Eighty flooded thruster motors a year need this part, which keeps the rotor centred at 3,000 rpm in sea water. The datum is the outer face of the front bush, with the propeller end positive. Two polymer bushes of 5.02 mm bore span 0 to 5.5 mm and 23.5 to 29 mm. The rotor's end plate, with a 5.00 mm bore, spans 30.2 to 34.2 mm; behind it the propeller, which is screwed to the rotor, leaves a pocket 8 mm wide and 1.3 mm deep. In front, a 5 mm collar with a set screw fills −6.2 to −0.2 mm. The propeller thrusts with 35 N in either direction. At worst that force acts on one blade, 28 mm off the axis. Torque goes straight from rotor to propeller.

With no torque to carry, 5 mm is enough. One blade's thrust bends the part with 35 × 28 = 980 N mm, which is 82 MPa at the 4.96 mm section; 316 bears that, and it suits sea water.

The running length is ground to 4.96 mm, for 0.06 mm of play in the bushes, where water is the only lubricant. Under the rotor the diameter rises to 5.02 mm over 4 mm, a press fit of 0.02 mm. Because only this short length is oversize, the shaft slides freely through the rotor until the last 4 mm.

Going astern, the rotor pulls away from the bushes. A head 7 mm wide and 1 mm high stops it from creeping off, and sits in the propeller's pocket, so it cannot back out either. The front end stands 0.8 mm out of the collar. The whole part is 42.2 mm long, turned from bar.

CAD program (build123d, mm):

```python
"""Thruster shaft. z points to the propeller end; the brief's datum, the outer face of the front bush, lies at z = -3."""

import math
from build123d import *

SHAFT_D = 5
ROTOR_END = (27.2, 31.2)
SHAFT_HEAD_D, SHAFT_END = 7, ROTOR_END[1] + 1
THRUSTER_SHAFT = [(0, -10), (SHAFT_D / 2 - 0.02, -10, 0.4), (SHAFT_D / 2 - 0.02, ROTOR_END[0]), (SHAFT_D / 2 + 0.01, ROTOR_END[0]),
                  (SHAFT_D / 2 + 0.01, ROTOR_END[1]), (SHAFT_HEAD_D / 2, ROTOR_END[1]), (SHAFT_HEAD_D / 2, SHAFT_END), (0, SHAFT_END)]


def chamfered(profile):
    """The points of a half section, with its chamfers cut."""
    points = []
    for before, corner, after in zip(profile[-1:] + profile[:-1], profile, profile[1:] + profile[:1]):
        if len(corner) == 2:
            points.append(corner)
            continue
        for other in (before, after):
            share = corner[2] / math.dist(corner[:2], other[:2])
            points.append(tuple(a + (b - a) * share for a, b in zip(corner[:2], other)))
    return points


def half_section(profile):
    with BuildSketch(Plane.XZ) as sketch:
        Polygon(*chamfered(profile))
    return sketch.sketch


profile = THRUSTER_SHAFT

with BuildPart() as piece:
    revolve(half_section(profile), Axis.Z)

result = piece.part
```
